This plate is the chassis floor of a 37 kg indoor robot. Datum: centre of the base, x across, y rearward; everything repeats at -x.

On top stand:
- wheel pivot forks, M5 screws from above at (88, -12) and (88, 8), with 4 mm dowels at (78.5, -2) and (97.5, -2)
- threaded M5 pillars at (78, -158) and (122, 22)
- M4 buffer studs at (88, -128) and (88, 35)
- units with M4 threads at (34, -4), (56, -122) and (56, -42)
- a 2.6 kg battery, 114 x 156 mm, centred at (0, 87) on the rear tongue

A cover's rim screws up from below, M4, at (35, -167), (150, 0), (150, 44) and (64, 156), and overlaps the front pillars' screws.

Tyres fill x 111 to 155, y -162 to -22. Casters sweep 45 mm round (120, 108). A screwdriver needs 100 x 50 mm of passage at (0, -70). Each fork brings 143 N fore and aft; a rear buffer up to 270 N down. We need 200 a year.

One flat sheet can hold every position, so I laser-cut it from 5 mm S235, drill and tap it in a jig, and zinc plate it.

The thickness comes from the fasteners. It gives M5 threads six turns, and leaves about 2 mm under an M5 countersink. In 3 mm sheet the countersink would use up almost the whole thickness. The front pillars' screw heads must be sunk because the cover's rim lies against the underside there.

The outline follows the wheels. The front part is 208 mm wide and stays 7 mm inside the tyres. Wings reach x = 160 between tyre and caster, for the outer pillars and cover screws. The rear tongue narrows to 144 mm and clears the casters' sweep by 3 mm.

The dowel holes are reamed to 3.98 mm, so the dowels press in and aim the forks. A 104 x 52 mm window passes the screwdriver.

Laser cutting leaves sharp edges, and a hand meets them at the wheels. So the outline and the window are broken by 0.3 mm on both faces, before plating.

CAD program (CadQuery, mm):

```python
"""Base plate."""

import math
import cadquery as cq

SIDES = (1, -1)  # left, right
CLEAR = {3: 3.4, 4: 4.5, 5: 5.5, 8: 8.4, 10: 10.5}  # clearance holes by thread
SINK = {3: 6.8, 4: 9.1, 5: 11.3}  # countersinks for ISO 10642
PLATE = 5
EDGE_BREAK = 0.3  # on both faces, as a hand meets the edges at the wheels
BASE_PLATE_EDGE = [(50, -174, 20), (104, -168, 10), (104, -21, 3), (160, -21, 8), (160, 60, 8), (72, 60, 6), (72, 164, 8)]
SHELL_SCREWS = [(35, -167), (150, 0), (150, 44), (64, 156)]
PILLARS = [(78, -158), (122, 22)]
BATTERY = (114, 156, 72)
BATTERY_Y = 87
BATTERY_FRONT = BATTERY_Y - BATTERY[1] / 2
STRAP_SCREWS = [(34, BATTERY_FRONT - 13)]
SLED_SCREWS = [(56, -122), (56, -42)]
ACCESS_WINDOW = (104, 52)
WHEEL_Y = -92
ARM_X = 88
ARM_REACH = 90
PIVOT_Y = WHEEL_Y + ARM_REACH
SPRING_LEVER = 126
HEEL_LEVER = 37
FORK_HOLES = 20
FORK_DOWEL, FORK_DOWEL_PITCH = (4, 10), 19  # they aim the wheel within 0.2 degrees
FORK_DOWEL_TIGHT = FORK_DOWEL[0] - 0.02
LIDAR_Y = -70


def both(points):
    """Each point, and its twin on the other side."""
    return [(s * p[0], *p[1:]) for s in SIDES for p in points]


FORK_SCREWS = both([(ARM_X, PIVOT_Y + s * FORK_HOLES / 2) for s in SIDES])
FORK_DOWELS = both([(ARM_X + s * FORK_DOWEL_PITCH / 2, PIVOT_Y) for s in SIDES])
SPRINGS = both([(ARM_X, PIVOT_Y - SPRING_LEVER)])
BUFFERS = SPRINGS + both([(ARM_X, PIVOT_Y + HEEL_LEVER)])

right = [(x, y) for x, y, r in BASE_PLATE_EDGE]
left = [(-x, y) for x, y in reversed(right)]
part = cq.Workplane("XY").polyline(right + left).close().extrude(PLATE)
for x, y, r in BASE_PLATE_EDGE:
    part = (
        part.edges("|Z")
        .filter(lambda e: math.hypot(abs(e.Center().x) - x, e.Center().y - y) < 0.01)
        .fillet(r)
    )

window = (
    cq.Workplane("XY")
    .center(0, LIDAR_Y)
    .rect(*ACCESS_WINDOW)
    .extrude(PLATE)
    .edges("|Z")
    .fillet(6)
)
part = part.cut(window)
part = part.faces("<Z or >Z").edges().chamfer(EDGE_BREAK)  # before the holes, which keep their own edges

for d, places in ((5, FORK_SCREWS), (4, both(SHELL_SCREWS) + BUFFERS), (FORK_DOWEL_TIGHT, FORK_DOWELS)):
    part = part.faces(">Z").workplane(origin=(0, 0, PLATE)).pushPoints(places).hole(d)

underside = cq.Plane(origin=(0, 0, 0), xDir=(-1, 0, 0), normal=(0, 0, -1))
for d, places in ((4, STRAP_SCREWS + SLED_SCREWS), (5, PILLARS)):
    part = (
        part.copyWorkplane(cq.Workplane(underside))
        .pushPoints(both(places))
        .cskHole(CLEAR[d], SINK[d], 90)
    )

result = part
```
